- Holds the outer end of a clock's hairspring, which the assembler slides to length before fixing it.
- Datum: the balance's axis and the inner face of the back plate (1.2 mm thick). x right, y up, seen from behind.
- The plate has a 1.5 mm hole at (0.03, -6.14).
- The spring is a strip 0.32 mm wide and 0.04 mm thick, its width along the balance's axis. Its middle is 1.44 mm in front of the plate. It leaves its 5.8 mm radius at 260° and runs straight on, toward 350°.
- A brass taper pin, 0.47 to 0.55 mm over 4 mm, is pushed in along the spring.
- The balance wheel turns 5.9 mm in front of the plate.
- The spring's pull is negligible; the pin's push is not.
- 20,000 a year.

All the force comes from pushing the pin, so what matters is a firm seat and a hole that wedges. I turn the stud from free-cutting brass C360: a 2.2 mm body, 2.5 mm long, with a 1.52 mm shank pressed through the plate up to the body's shoulder. It ends well clear of the balance wheel.

A 0.6 mm hole is drilled across it, 1.44 mm from the plate. The hole's axis lies at 6.04 mm from the balance, 0.24 mm outside the spring's line, so the strip passes as a chord near the wall and isn't bent.

There the strip's corners touch at 0.254 mm from the hole's axis. Less its thickness, that leaves 0.300 + 0.254 - 0.040 = 0.514 mm for the pin. The pin reaches this size 2.2 mm from its thin end, about the middle, so it jams with length to spare both ways.

The model, in CadQuery:

```python
"""Hairspring stud. The spring lies as a chord across the hole, and with the taper pin fills it tight.

The origin is on the stud's own axis. z runs toward the back of the clock from the inner face of its front plate,
so the back plate's inner face is at z = GAP. x runs along the spring, toward the brief's 350 degrees.
"""

import cadquery as cq

PLATE_T = 1.2
GAP = 16.5
TIGHT = 0.02
SEAT = 1.5
HAIR_Z = 14.9
HAIR_W = 0.32
HAIR_STUD_D = 2.2
HAIR_HOLE = 0.6
HAIR_MIDDLE = HAIR_Z + HAIR_W / 2
LEAD = 0.1

HUB = SEAT + TIGHT
START = HAIR_Z - 0.9

stud = (
    cq.Workplane("XY", origin=(0, 0, START))
    .circle(HAIR_STUD_D / 2)
    .extrude(GAP - START)
    .faces(">Z")
    .workplane()
    .circle(HUB / 2)
    .extrude(PLATE_T)
    .faces("<Z or >Z")
    .edges()
    .chamfer(LEAD)
)

hair_hole = (
    cq.Workplane("YZ", origin=(0, 0, HAIR_MIDDLE))
    .circle(HAIR_HOLE / 2)
    .extrude(HAIR_STUD_D, both=True)
)

result = stud.cut(hair_hole)
```
